In a joint drive, a gearhead's pilot has to clamp a pair of pinion bearings in their 42 mm bore, and a gap of nominally 6 mm is left between them. The bearings' outer ring offers a face from 37 to 42 mm across; the seal inside it stands 0.5 mm back. The pilot's face runs from 33 to 42. A lock nut 30 mm across turns inside the gap with the pinion, which pushes towards the gearhead with about 400 N at peak. The stack's length varies from drive to drive. The space is closed and lightly greased; 320 are needed a year.

This is a spacer whose length must be right, so it is turned, bored and faced to suit each drive. Nominally it is 6 mm long. If it is short, the bearings can creep along the bore; if it is long, the gearhead's flange does not seat.

The outside is 41.9 mm, which slides into the 42 mm bore without sticking. The bore is 33 mm, matching the pilot's face and clearing the turning nut by 1.5 mm all round. It reaches in over the bearing's seal, but that stands 0.5 mm back and is not touched.

The ring touches the bearing over about 300 mm², so 400 N is little more than 1 MPa and strength decides nothing. I choose 303 stainless because it turns cleanly and needs no coating, which would upset the length.

The model, in CadQuery:

```python
"""Bearing ring."""

import cadquery as cq

PINION_BEARING, PINION_SEAT = (20, 42, 12), 44  # 7004 B, a pair back to back
NECK_X = (20, 76)
PINION_ROOM = 33

bore = PINION_ROOM
outside = PINION_BEARING[1] - 0.1
length = NECK_X[1] - PINION_SEAT - 2 * PINION_BEARING[2] - 2

result = cq.Workplane("XY").circle(outside / 2).circle(bore / 2).extrude(length)
```
